A safety scanner hangs at a corner of the robot and must keep its level, because its field stops the vehicle. Design what holds it. Datum: the scanner's upright axis, x diagonally outward from the robot, y across, z from the floor.

The scanner weighs 1.2 kg and is 98 mm wide, with a flat back at x -50. Each side has M5 threads at x -38 and 4, z 226. It needs a little adjustment for level.

Behind it, the deck's top is at z 193, with 5.5 mm holes at x -73, y -4 and -28. A steel frame post shows a rounded upright edge at x -53.3, y 34.6. The outer cover's inside runs 54 mm from the axis towards the front and the side.

Expect door sills and 3 g jolts in delivery. Two per robot, 200 a year.

If this bracket shakes, the robot stops for nothing, so stiffness matters more than strength: 1.2 kg at 3 g is only 35 N. I fold it from 2 mm steel with a back, a foot and two cheeks.

The back lies against the post's edge, where it is welded along 52 mm. On the foot alone the tall plate would rock on one bend. The foot's two 5.5 mm holes locate it on the deck for that weld, and it is then coated with the frame.

The back stands 1.3 mm clear of the scanner. The cheeks are 98.6 mm apart, so the scanner slips in with 0.3 mm a side for coat and bends. Their holes are 6.6 mm for M5 screws, which gives the play for levelling. The cheeks end 14 mm ahead of the axis, with rounded corners, clear of the cover.

CAD program (OpenSCAD, mm):

```openscad
// Scanner bracket.

$fn = 96;
eps = 0.1;

CLEAR_5 = 5.5;  // clearance holes
CLEAR_6 = 6.6;
TUBE = 30;
TUBE_R = 4;
POST_X = 205;
POST_Y = 310;
DECK_Z = 190;
DECK_T = 3;
DECK_TOP = DECK_Z + DECK_T;
SHEET = 2;  // thickness of the bracket's steel
SCANNER_AT = [232, 386];
SCANNER_W = 98;
SCANNER_SCREWS = [[-38, 226], [4, 226]];  // x, z
SCANNER_CHEEK_END = 14;
SCANNER_CHEEK = SCANNER_W / 2 + 0.3;  // play for coat and bends
POST_CORNER = (POST_X + POST_Y + TUBE - 2 * TUBE_R - SCANNER_AT[0] - SCANNER_AT[1]) * cos(45) + TUBE_R;  // the scanner's bracket is welded along it
CORNER_HEEL = -84;
CORNER_FOOT = [-6, 38];
CORNER_SCREWS = [[-73, 4], [-73, 28]];

back = POST_CORNER;
low = 210;
high = 262;
near = CORNER_FOOT[0];
far = CORNER_FOOT[1];
outside = SCANNER_CHEEK + SHEET;

function arc(r, from, to, steps = 24) =
    [for (i = [0 : steps])
        let (a = from + (to - from) * i / steps)
        [2 * SHEET + r * cos(a), 2 * SHEET + r * sin(a)]];

// Section of a bent sheet: its outer faces lie on the axes, its legs run along +x and +y.
module flange(x, y) {
    polygon(concat(
        [[x, SHEET], [x, 0]],
        arc(2 * SHEET, 270, 180),
        [[0, y], [SHEET, y]],
        arc(SHEET, 180, 270)
    ));
}

// Side view of the cheeks, x and z, with the two front corners rounded.
module cheek() {
    outline = [
        [back - eps, low], [SCANNER_CHEEK_END, low], [SCANNER_CHEEK_END, 238],
        [back + 12, high], [back - eps, high]
    ];
    difference() {
        hull() {
            offset(r = 10) offset(delta = -10) polygon(outline);
            polygon([outline[0], outline[3], outline[4]]);
        }
        for (p = SCANNER_SCREWS)
            translate(p) circle(d = CLEAR_6);  // wide, to level the scanner
    }
}

// The back and both cheeks
module cradle() {
    intersection() {
        translate([0, 0, low - 1])
            linear_extrude(high - low + 2)
                for (m = [0, 1])
                    mirror([0, m, 0])
                        translate([back, -outside])
                            flange(SCANNER_CHEEK_END + 1 - back, outside + 1);
        translate([0, outside + 1, 0])
            rotate([90, 0, 0])
                linear_extrude(2 * outside + 2)
                    cheek();
    }
}

module foot() {
    difference() {
        translate([back + SHEET, -near, DECK_TOP])
            rotate([90, 0, 0])
                linear_extrude(far - near)
                    mirror([1, 0, 0])
                        flange(back + SHEET - CORNER_HEEL, low + SHEET - DECK_TOP);
        for (p = CORNER_SCREWS)
            translate([p[0], -p[1], DECK_TOP - eps])
                cylinder(d = CLEAR_5, h = SHEET + 2 * eps);
    }
}

union() {
    cradle();
    foot();
}
```
